The silver top shell is the largest visible cover of a robotic mower. Datum: on the ground under the middle of the rear axle; x forward, y left, z up, in mm.

- Covers the tail's top and both flanks between the wheels, down to side bands that begin at z = 137 from x = 134 to 296.
- Leaves room for a separate top strip, 159 wide, running forward from x = 75.
- A lidar neck of 41 diameter comes up at x = 7, y = 0. Its eye starts at z = 310 and must see over the whole shell.
- A guard cage stands round the eye on four feet, 26.5 from its centre, at 38°, 142°, 218° and 322° from forward. 2.9 screws hold it from below.
- Supports: (150, ±150, 228) and (280, ±150, 208) on the deck shield, (-54, ±48, 272.7) and (36, ±70, 272.7) on the rear ledge, each with a 3.9 thread-forming screw from below.
- The rear ledge is the cover under the tail. Its top is flat, at z = 272.7, and the shell's rim ends 0.3 above it.
- Loads: 200 N from a hand; 213 N through the cage when the mower lies on its back.
- Sun and rain; 30,000 a year.

A large, curved, visible cover at this volume is an injection moulding. ASA stands sun and rain, and a coat of paint gives the silver.

The wall is 2.5 mm throughout. The crown reaches z = 306, so the lidar's eye needs a raised base: a cone that narrows from 67 mm radius to 32 mm at z = 310. Being a cone, it also passes the cage's 213 N into the shell better than a flat roof would. It has a 42 mm opening for the neck and four 3.3 mm holes for the cage's screws.

Eight bosses, 7.4 mm at their tips, come down to the eight supports. All screws enter from below, so none shows.

Ahead of x = 75 the middle is cut out for the strip, which leaves two flanks reaching forward. How the flanks bend under a hand's 200 N is to be tested.

CAD program (FreeCAD, mm):

```python
"""Top shell."""

import math
import FreeCAD as App
import Part
from FreeCAD import Vector

SIDES = (-1, 1)  # right, left


def both(half):
    """A plan that is symmetric about the x axis, from its left half."""
    return half + [(x, -y) for x, y in reversed(half) if y]


def across(half):
    """A cross-section that is symmetric about the upright axis, from one half."""
    return half + [(-y, z) for y, z in reversed(half) if y]


def paired(spots):
    return [(x, s * y, *rest) for x, y, *rest in spots for s in (SIDES if y else (1,))]


WALL = 2.5  # covers
SCREW_PILOT = 3.1
SMALL_CLEAR = 3.3
UP = Vector(0, 0, 1)
PLAN_VIEW = App.Placement()
SIDE_VIEW = App.Placement(Vector(), App.Rotation(Vector(1, 0, 0), 90))  # sketches in x and z; its normal points to the right
FRONT_VIEW = App.Placement(Vector(), App.Rotation(Vector(1, 1, 1), 120))  # sketches in y and z; its normal points forward
SHELL_ROWS = [(-100, 264, 56, 260, 72, 247, 205, 215, 218), (-80, 284, 63, 279, 86, 262, 206, 226, 219), (-50, 295, 70, 287, 94, 264, 207, 232, 220),
              (0, 303, 77, 292, 103, 266, 208, 238, 221), (70, 306, 83, 293, 107, 270, 209, 238, 222), (135, 299, 86, 289, 108, 269, 206, 229, 220),
              (250, 283, 86, 274, 107, 259, 198, 211, 212), (322, 270, 86, 262, 105, 247, 192, 197, 205), (384, 256, 85, 248, 102, 235, 186, 184, 199)]
SHELL_RADII, SHELL_FOOT = (22, 6, 24, 0), 100
SHELL_EDGE = 273  # the rim over the rear ledge
SHELL_SIDE = [(-110, SHELL_EDGE), (69, SHELL_EDGE), (114, 231), (134, 138), (296, 137), (322, 198), (374, 232), (374, 340), (-110, 340)]
SHELL_SIDE_RADII = (0, 0, 20, 16, 16, 14, 0, 0, 0)
STRIP_HALF = 80
STRIP_PLAN, STRIP_PLAN_RADII = both([(75, 0), (79, STRIP_HALF), (356, STRIP_HALF), (378, 104), (540, 104)]), (300, 56, 20, 0, 0, 0, 0, 20, 56)
LIDAR_X, PLINTH_TOP, PLINTH_R = 7, 310, 32
PLINTH_FOOT = (0, 67, 286)  # x, radius and height of the cone's foot
CAGE_R = 29
CAGE_LEGS = (38, 142, 218, 322)
SHELL_POSTS = paired([(150, 150, 228), (280, 150, 208)])  # bosses that stand on the deck shield
SHELL_REAR_POSTS = paired([(-54, 48), (36, 70)])  # bosses that stand on the ledge
LEDGE_TOP = SHELL_EDGE - 0.3


def slope(degrees):
    return math.tan(math.radians(degrees))


def turning(points):
    """For each corner: the corner, the ways in and out, and the angle turned (positive where the outline is convex)."""
    spots = [Vector(*p) for p in points]
    sense = math.copysign(1, sum(a.cross(b).z for a, b in zip(spots, spots[1:] + spots[:1])))
    for before, corner, after in zip(spots[-1:] + spots, spots, spots[1:] + spots[:1]):
        come, go = (corner - before).normalize(), (after - corner).normalize()
        yield corner, come, go, sense * math.atan2(come.cross(go).z, come.dot(go)), sense


def inset(points, radii, by):
    """The outline and its corner radii, moved inward."""
    moved, rounds = [], []
    for (corner, come, go, angle, sense), r in zip(turning(points), radii):
        along = come + go
        inward = Vector(-along.y, along.x, 0).normalize() * sense
        spot = corner + inward * (by / math.cos(angle / 2))
        moved.append((spot.x, spot.y))
        rounds.append(r and max(r - by * math.copysign(1, angle), 0.3))
    return moved, rounds


def outline(points, radii, level=0, on=PLAN_VIEW):
    """A closed wire through the points, with rounded corners."""
    corners = []
    for (corner, come, go, angle, _), r in zip(turning(points), radii):
        reach, rise = r * math.tan(abs(angle) / 2), r / math.cos(angle / 2) - r
        arc = (corner - come * reach, corner + (go - come).normalize() * rise, corner + go * reach) if r else (corner,)
        corners.append([on.multVec(Vector(p.x, p.y, level)) for p in arc])
    edges = []
    for corner, following in zip(corners, corners[1:] + corners[:1]):
        if len(corner) == 3:
            edges.append(Part.Arc(*corner).toShape())
        edges.append(Part.LineSegment(corner[-1], following[0]).toShape())
    return Part.Wire(edges)


def tiers(levels, on=PLAN_VIEW):
    """A faceted solid through outlines (level, points, radii)."""
    return faceted([outline(points, radii, level, on) for level, points, radii in levels])


def faceted(wires):
    faces = [Part.Face(wires[0]), Part.Face(wires[-1])]
    for lower, upper in zip(wires, wires[1:]):
        for face in Part.makeLoft([lower, upper], False, True).Faces:
            straight = all(abs(e.Length - (e.Vertexes[0].Point - e.Vertexes[-1].Point).Length) < 1e-7 for e in face.Edges)
            if straight:
                corners = [v.Point for v in face.OuterWire.OrderedVertexes]
                face = Part.Face(Part.makePolygon(corners + corners[:1]))
            faces.append(face)
    return Part.Solid(Part.Shell(faces))


def rod(at, way, d, length, draft=0):
    """A round pin or hole from a point; with a draft it grows along its way."""
    if not draft:
        return Part.makeCylinder(d / 2, length, Vector(*at), way)
    return Part.makeCone(d / 2, d / 2 + length * slope(draft), length, Vector(*at), way)


def boss(tip, way, length, d):
    """A screw boss from its tip toward its root."""
    return rod(tip, way, d, length, 0.6)


def pilot(mouth, way, depth, d=SCREW_PILOT):
    """The cored hole for a thread-forming screw."""
    return rod(mouth, way, d + 0.05, depth, -0.55)


def distance_to(body, at, way):
    start = Vector(*at)
    inside = body.common(Part.makeLine(start, start + way * 200))
    return max((v.Point - start).dot(way) for v in inside.Vertexes)


def eased(rows, count):
    """Rows at even steps along x, on curves through the given ones that never overshoot them."""
    rates = [[(v - u) / (b[0] - a[0]) for u, v in zip(a, b)] for a, b in zip(rows, rows[1:])]
    leans = [rates[0], *([2 * p * q / (p + q) if p * q > 0 else 0 for p, q in zip(a, b)] for a, b in zip(rates, rates[1:])), rates[-1]]
    for i in range(count):
        x = rows[0][0] + (rows[-1][0] - rows[0][0]) * i / (count - 1)
        k = max(j for j in range(len(rows) - 1) if rows[j][0] <= x)
        h = rows[k + 1][0] - rows[k][0]
        t = (x - rows[k][0]) / h
        yield [(1 + 2 * t) * (1 - t) ** 2 * a + t * (1 - t) ** 2 * h * p + t * t * (3 - 2 * t) * b + t * t * (t - 1) * h * q for a, b, p, q in zip(rows[k], rows[k + 1], leans[k], leans[k + 1])]


def crowned(rows, section, wall, count):
    """A smooth body along x. Each row starts with x and the height of its crown; section gives the corners below the crown, with their radii."""
    rows, wires = list(eased(rows, count)), []
    for before, row, after in zip(rows[:1] + rows, rows, rows[1:] + rows[-1:]):
        half, radii = section(*row[2:])
        (width, edge), share = half[0], 0.35
        peak = (row[1] - share * edge) / (1 - share)
        arch = 2 * share * math.hypot(width, peak - edge) * width / (peak - edge)
        points, rounds = inset(across([(0, peak), *half]), [arch, *radii, *reversed(radii)], wall)
        sink = wall * (math.hypot(1, (after[1] - before[1]) / (after[0] - before[0])) - 1)
        wires.append(outline([(y, z - sink) for y, z in points], rounds, row[0], FRONT_VIEW))
    return Part.makeLoft(wires, True, False, False, 8)


def shell_body(wall=0.0):
    return crowned(SHELL_ROWS, lambda ys, zs, yc, zc, yf, zf, foot: ([(ys, zs), (yc, zc), (yf, zf), (foot, SHELL_FOOT - 2 * wall)], SHELL_RADII), wall, 28)


def plinth(wall=0.0):
    x, r, z = PLINTH_FOOT
    foot = Part.makeCircle(r + 1.2 * wall, Vector(x, 0, z - 2 * wall))
    top = Part.makeCircle(PLINTH_R - 0.4 * wall, Vector(LIDAR_X, 0, PLINTH_TOP - wall))
    return Part.makeLoft([Part.Wire(foot), Part.Wire(top)], True, True)


def cage_feet():
    return [(LIDAR_X + (CAGE_R - 2.5) * math.cos(math.radians(a)), (CAGE_R - 2.5) * math.sin(math.radians(a))) for a in CAGE_LEGS]


def flank_cut():
    """The shell's side outline. It draws in toward the flanks, which gives the bands' edges their draft."""
    return tiers([(y, *inset(SHELL_SIDE, SHELL_SIDE_RADII, max(abs(y) - 99, 0) * slope(0.6))) for y in (-230, -99, 99, 230)], SIDE_VIEW)


inner = shell_body(WALL)
middle = shell_body(WALL / 2)

shell = shell_body().fuse(plinth())
shell = shell.common(flank_cut())
shell = shell.cut(inner.fuse(plinth(WALL)))
shell = shell.cut(Part.Face(outline(STRIP_PLAN, STRIP_PLAN_RADII, 200)).extrude(Vector(0, 0, 140)))
posts = SHELL_POSTS + [(x, y, LEDGE_TOP) for x, y in SHELL_REAR_POSTS]
for at in posts:
    shell = shell.fuse(boss(at, UP, 34, 7.4).common(middle))
for at in posts:
    shell = shell.cut(pilot(at, UP, distance_to(inner, at, UP) - 0.6))
for hole in [rod((LIDAR_X, 0, 290), UP, 42, 30), *(rod((x, y, 290), UP, SMALL_CLEAR, 30) for x, y in cage_feet())]:
    shell = shell.cut(hole)

result = shell.removeSplitter()
Part.show(result)
```
